Base for a benchtop mill with a moving table; 200 a year. Datum: x from the centreline, y back from the front face, z up from the bench.

- Two rails, 20 wide, 600 long: x ±112, underside z 124, M5 at 60 pitch from y 35.
- Table screw: x 0, z 132. Its 60 wide supports stand on z 107, M6 at x ±23, y 27, 535, 548. Motor bracket on z 99 behind y 559, M5 at x ±22, y 577, 588. Switch M8 × 1 at x −17, y 509.
- Two columns, 44 × 173, on z 107: x ±234, y 423 to 596, M10 at y 436, 478, 530, 580, pins 6 at y 504, 555.
- Sheet guards stand against x ±150; all covers follow your threads.
- Rear face: protective earth on M5 at x −62, z 35 and M6 at x 213, z 60; the switch's cable leaves by a 12 mm hole at x −17, z 45.

It carries about 140 kg and 310 N at the cutter, amid chips and mist. Length up to 650.

The rails need one stiff, quiet body, so I choose a grey iron sand casting, 512 × 610 mm, open underneath. Walls are 6 mm at the foot and 8 mm or more higher up. Two ribs, 5 mm thick at their lower edge, run lengthwise exactly under the rails and three run across.

The deck is about 10 mm thick, but 27 mm under the columns, where the M10 heads are sunk from below and keep 25 mm of iron. Under the motor bracket 11 mm remain.

A 2.5 mm shoulder beside the right rail sets its line, and a milled wall at x 30 lines up both screw supports and the bracket. All these seats face up, so one clamping cuts them.

Mist collects in the troughs beside the screw. Eight 6.6 mm holes drain them, and the same holes screw the casting to the mill. Each corner foot has a boss, 26 mm across at the foot and 30 mm at the deck, with an M10 thread for a levelling screw or a bench bolt. The raw casting has 1° of draft outside, which milling removes; the pockets keep their 1.5°.

CAD program (CadQuery, mm):

```python
"""Base."""

import cadquery as cq

UP, DOWN, RIGHT, LEFT, BACK, FRONT = (0, 0, 1), (0, 0, -1), (1, 0, 0), (-1, 0, 0), (0, 1, 0), (0, -1, 0)
SIDES = (-1, 1)
PITCH = {3: 0.5, 4: 0.7, 5: 0.8, 6: 1, 8: 1.25, 10: 1.5}  # ISO metric coarse
CLEAR = {3: 3.4, 4: 4.5, 5: 5.5, 6: 6.6, 8: 9, 10: 11}
SEAT = {4: 8, 5: 9.5, 6: 11, 8: 14, 10: 18}  # counterbores for ISO 4762 heads
STOCK, DRAFT, CORE_DRAFT = 3, 1, 1.5  # sand castings: machining stock, draft outside and in pockets
DOWEL_D = 6
DOWEL_DEPTH = 12
Y_RANGE = (-177, 233)
BASE_W, BASE_L, BASE_H = 512, 610, 107
FOOT_L, FOOT_H = 52, 15
FOOT_BOSS_D, FOOT_BOSS_X, FOOT_BOSS_IN = 30, 213, 16  # a boss in each foot takes a levelling screw or a bolt from the bench
BASE_SKIRT, BASE_WALL, BASE_RIB, RIB_FOOT, CEILING, TROUGH = 6, 8, 5, 42, 97, 105
LEDGE_X, LEDGE_Z, MOTOR_CEILING = 216, 80, 88  # thick places under the columns and the Y motor's bracket
Y_GAUGE, Y_SEAT, PAD_X, STRIP_W = 224, 124, (98, 124), 72  # rail pads and the drive's strip
RIDGE_X, RIDGE_Z = (141, 150), 145
BASE_DRAIN_X, BASE_DRAIN_Y = 70, (80, 230, 380, 520)
SHOULDER = 2.5  # the right rail lies against it
HOLD_D = 6.6
COLUMN_T = 44
CABLE_HOLE = 12
APRON_SCREW_Y, APRON_SCREW_Z = 19, (15, 95)
WAY_FOOT = 78
WAY_SCREW_X = 80
GUARD_SCREW_X = 163
GUARD_SCREW_Y = (16, 181, 346, 511, 580)
REAR_SCREW_X = 163
REAR_SCREW_Z = (35, 85)
END_WALL_SCREW_Z = 97
EARTH_AT = (-62, 35)
Y_CABLE_Z = 45
EARTH_TERMINAL_Z = 60  # outside, in the boss of the right rear foot
HG20_W = 20
LONG_RAIL = 600
RAIL_PITCH = 60
NUT_L = 50
SUPPORT_W = 60
AXIS_H = 25
SUPPORT_BOLTS = 46
BK_COVER = 5
BF_L = 20
BUFFER_T = 12
BACKING = (17, 30, 3)  # the washer between the front screw support and its buffer
BRACKET_Z = (-33, 29)
BRACKET_STEP = 30
RECESS, BRACKET_SEAT_R = (-SUPPORT_W / 2, SUPPORT_W / 2 + 2), 11  # supports and motor bracket lie against its first wall, which puts them in line
SWITCH_AT = (-20, 17)
COLUMN_X = (BASE_W - COLUMN_T) / 2
NUT_HOME = -(BK_COVER + BUFFER_T + NUT_L)  # the nut's flange when it meets the buffer at the motor end
NUT_AT = NUT_HOME - Y_RANGE[1]
NUT_FAR = NUT_AT + Y_RANGE[0]
BF_AT = NUT_FAR - BUFFER_T - BACKING[2] - BF_L / 2
Y_SHOULDER = 529
TURNED_RECESS = (-RECESS[1], -RECESS[0])  # in x of the base
Y_DRIVE = cq.Location((0, Y_SHOULDER, BASE_H + AXIS_H), (0, 0, 1), 90)  # in the base
Y_RAILS = [cq.Location((s * Y_GAUGE / 2, BASE_L / 2, Y_SEAT), (0, 0, 1), 90) for s in SIDES]  # in the base


def mid(pair):
    return (pair[0] + pair[1]) / 2


def span(pair):
    return abs(pair[1] - pair[0])


def across(size):
    return (-size / 2, size / 2)


def grid(xs, ys, zs):
    """Every point with one of these x, y and z; each is a number or a list."""
    xs, ys, zs = ([v] if isinstance(v, (int, float)) else v for v in (xs, ys, zs))
    return [(x, y, z) for x in xs for y in ys for z in zs]


def spots(places, points):
    """The points, moved to one place or to each of several."""
    places = places if isinstance(places, list) else [places]
    return [tuple(round(v, 3) for v in (place * cq.Location(p)).toTuple()[0]) for place in places for p in points]


def rail_holes(length, z=0):
    count = (length - 10) // RAIL_PITCH + 1
    return grid([RAIL_PITCH * (k - (count - 1) / 2) for k in range(count)], 0, z)


BK_HOLES = grid((6, 19), across(SUPPORT_BOLTS), -AXIS_H)
BF_HOLES = grid(BF_AT, across(SUPPORT_BOLTS), -AXIS_H)
BRACKET_HOLES = grid((48, 59), across(44), BRACKET_Z[0])
SWITCH_HOLE = grid(*SWITCH_AT, -AXIS_H)
FOOT_BOLTS = grid(across(2 * COLUMN_X), (436, 478, 530, 580), LEDGE_Z - 4)
FOOT_DOWELS = grid(across(2 * COLUMN_X), (504, 555), BASE_H)
FOOT_BOSSES = grid(across(2 * FOOT_BOSS_X), (FOOT_BOSS_IN, BASE_L - FOOT_BOSS_IN), 0)
APRON_SCREWS = [grid(s * BASE_W / 2, APRON_SCREW_Y, APRON_SCREW_Z) for s in SIDES]
GUARD_SCREWS = grid(across(2 * GUARD_SCREW_X), GUARD_SCREW_Y, BASE_H)
REAR_SCREWS = grid(across(2 * REAR_SCREW_X), BASE_L, REAR_SCREW_Z)
WAY_FRONT_SCREWS = grid(across(2 * WAY_SCREW_X), 0, WAY_FOOT + 8)
END_WALL_SCREWS = grid(across(2 * WAY_SCREW_X), BASE_L, END_WALL_SCREW_Z)
BASE_TAPS = {  # points, way, thread, depth, through
    "feet": (FOOT_BOSSES, DOWN, 10, 20, False),
    "Y rails": (spots(Y_RAILS, rail_holes(LONG_RAIL)), UP, 5, 13, False),
    "fixed support": (spots(Y_DRIVE, BK_HOLES), UP, 6, BASE_H - MOTOR_CEILING, True),
    "floating support": (spots(Y_DRIVE, BF_HOLES), UP, 6, BASE_H - CEILING, True),
    "motor bracket": (spots(Y_DRIVE, BRACKET_HOLES), UP, 5, 11, True),
    "home switch": (spots(Y_DRIVE, SWITCH_HOLE), UP, 8, BASE_H - MOTOR_CEILING, True),
    "guards": (GUARD_SCREWS, UP, 4, BASE_H - CEILING, True),
    "front cover, left": (APRON_SCREWS[0], LEFT, 5, 12, False),
    "front cover, right": (APRON_SCREWS[1], RIGHT, 5, 12, False),
    "way cover": (WAY_FRONT_SCREWS, FRONT, 4, 10, True),
    "rear cover": (REAR_SCREWS, BACK, 4, 10, True),
    "earth": ([(EARTH_AT[0], BASE_L, EARTH_AT[1])], BACK, 5, 10, True),
    "earth terminal": ([(FOOT_BOSS_X, BASE_L, EARTH_TERMINAL_Z)], BACK, 6, 14, False),
    "end wall": (END_WALL_SCREWS, BACK, 4, 8, False)}
BASE_BORES = {  # points, way, diameter, depth
    "drains": (grid(across(2 * BASE_DRAIN_X), BASE_DRAIN_Y, TROUGH), UP, HOLD_D, TROUGH - MOTOR_CEILING),
    "column dowels": (FOOT_DOWELS, UP, DOWEL_D, DOWEL_DEPTH),
    "column bolts": (FOOT_BOLTS, DOWN, CLEAR[10], BASE_H - LEDGE_Z + 4),
    "column bolt heads": (FOOT_BOLTS, DOWN, SEAT[10], 6),
    "switch cable": ([(-SWITCH_AT[1], BASE_L, Y_CABLE_Z)], BACK, CABLE_HOLE, 14)}


def block(x, y, z):
    """A box between three pairs of coordinates."""
    return cq.Workplane("XY", origin=(mid(x), mid(y), mid(z))).box(span(x), span(y), span(z))


def rounds(points, way, d, depth):
    """Cylinders that go in from the points, against way."""
    cylinder = cq.Solid.makeCylinder(d / 2, depth, cq.Vector(0, 0, 0), cq.Vector(way) * -1)
    return cq.Workplane("XY").pushPoints(points).eachpoint(cylinder)


def tapped(body, points, way, m, depth, through):
    """Cuts a set of tapped holes. A blind tap's core goes 2.5 pitches deeper."""
    if through:
        return body.cut(rounds(points, way, m, depth + 2))
    pitch = PITCH[m]
    return body.cut(rounds(points, way, m, depth)).cut(rounds(points, way, m - pitch, depth + 2.5 * pitch))


def outline(corners, radii):
    """A polygon, with the corners of the numbers in radii rounded."""
    sketch = cq.Sketch().polygon([*corners, corners[0]])
    for k, radius in radii.items():
        sketch = sketch.vertices(cq.selectors.NearestToPointSelector((*corners[k], 0))).fillet(radius).reset()
    return sketch


def mirrored(half):
    return [*half, *[(-x, y) for x, y in half[::-1] if x]]


def drafted(x, y, z, corner, taper=DRAFT, root=0):
    """A cast block or pocket: x by y at z[0], narrowing to z[1], where root rounds its edges."""
    profile = cq.Sketch().rect(span(x), span(y)).vertices().fillet(corner)
    plane = cq.Plane((mid(x), mid(y), z[0]), RIGHT, UP if z[1] > z[0] else DOWN)
    piece = cq.Workplane(plane).placeSketch(profile).extrude(span(z), taper=taper)
    if root:
        piece = piece.faces(">Z" if z[1] > z[0] else "<Z").edges().fillet(root)
    return piece


def cast_base():
    grown_x, grown_y = across(BASE_W + 2 * STOCK + 4), (-STOCK - 2, BASE_L + STOCK + 2)
    deck, pad, ridge = BASE_H + STOCK, Y_SEAT + SHOULDER + STOCK, RIDGE_Z + STOCK
    top = [(STRIP_W / 2, deck + SHOULDER), (STRIP_W / 2 + 7, TROUGH), (PAD_X[0] - 1, TROUGH), (PAD_X[0], pad), (PAD_X[1], pad), (PAD_X[1] + 1, TROUGH),
           (RIDGE_X[0] - 1.5, TROUGH), (RIDGE_X[0], ridge), (RIDGE_X[1] + STOCK - 0.5, ridge), (RIDGE_X[1] + STOCK + 0.5, deck), (BASE_W, deck), (BASE_W, ridge + 5)]
    roots = {k: 3 for n in (1, 2, 5, 6, 9) for k in (n, 2 * len(top) - 1 - n)}
    inner = BASE_W / 2 - BASE_WALL
    row = (BASE_L - 2 * BASE_WALL + BASE_RIB) / 4
    rows = [(BASE_WALL + k * row, BASE_WALL + (k + 1) * row - BASE_RIB) for k in range(4)]
    body = drafted(grown_x, grown_y, (TROUGH, -STOCK), 4).union(drafted(grown_x, grown_y, (TROUGH, ridge), 4))
    body = body.cut(cq.Workplane("XZ").placeSketch(outline(mirrored(top), roots)).extrude(2 * BASE_L, both=True))
    for plane, ends in (("YZ", (0, BASE_L)), ("XZ", across(BASE_W))):  # the arches between the four feet
        a, b = ends[0] + FOOT_L, ends[1] - FOOT_L
        arch = [(a - 5, -5), (b + 5, -5), (b - FOOT_H, FOOT_H), (a + FOOT_H, FOOT_H)]
        body = body.cut(cq.Workplane(plane).polyline(arch).close().extrude(2 * BASE_L, both=True))
    body = body.cut(drafted(across(BASE_W - 2 * BASE_SKIRT), (BASE_SKIRT, BASE_L - BASE_SKIRT), (-STOCK, RIB_FOOT), 14, CORE_DRAFT))
    for k, y in enumerate(rows):
        body = body.cut(drafted(across(Y_GAUGE - BASE_RIB), y, (RIB_FOOT, MOTOR_CEILING if k == 3 else CEILING), 13, CORE_DRAFT, 4))
        for s in SIDES:
            rib = (Y_GAUGE + BASE_RIB) / 2
            body = body.cut(drafted((s * rib, s * inner), y, (RIB_FOOT, LEDGE_Z if k > 1 else CEILING), 13, CORE_DRAFT, 4))
            if k > 1:
                body = body.cut(drafted((s * (rib + 6), s * LEDGE_X), (y[0] + 6, y[1] - 6), (LEDGE_Z, CEILING), 10, CORE_DRAFT, 4))
    r = FOOT_BOSS_D / 2
    profile = outline([(0, -STOCK), (r - 2, -STOCK), (r, CEILING), (r + 5, CEILING), (r + 5, CEILING + 1), (0, CEILING + 1)], {2: 4})
    boss = cq.Workplane("XZ").placeSketch(profile).revolve(360, (0, 0, 0), (0, 1, 0))
    for place in FOOT_BOSSES:
        body = body.union(boss.translate(place))
    return body


length = (-1, BASE_L + 1)
base = (
    cast_base()
    .intersect(block(across(BASE_W), (0, BASE_L), (0, RIDGE_Z)))
    .cut(block(across(STRIP_W + 20), length, (BASE_H + SHOULDER, RIDGE_Z)))
    .cut(block((-STRIP_W / 2 - 10, TURNED_RECESS[1]), length, (BASE_H, RIDGE_Z)))
    .cut(block((PAD_X[0] - 2, PAD_X[1] + 2), length, (Y_SEAT + SHOULDER, RIDGE_Z)))
    .cut(block(((Y_GAUGE - HG20_W) / 2, PAD_X[1] + 2), length, (Y_SEAT, RIDGE_Z)))
    .cut(block((2 - PAD_X[0], -2 - PAD_X[1]), length, (Y_SEAT, RIDGE_Z)))
)
for s in SIDES:
    base = base.cut(block((s * RIDGE_X[1], s * BASE_W), length, (BASE_H, RIDGE_Z)))

# the motor bracket's seat
seat = (
    cq.Workplane("XY", origin=(mid(TURNED_RECESS), Y_SHOULDER + BRACKET_STEP + 40, BASE_H + AXIS_H + BRACKET_Z[0]))
    .rect(span(RECESS), 80)
    .extrude(20)
    .edges("|Z")
    .fillet(BRACKET_SEAT_R)
)
base = base.cut(seat)

for holes in BASE_TAPS.values():
    base = tapped(base, *holes)
for holes in BASE_BORES.values():
    base = base.cut(rounds(*holes))

result = base
```
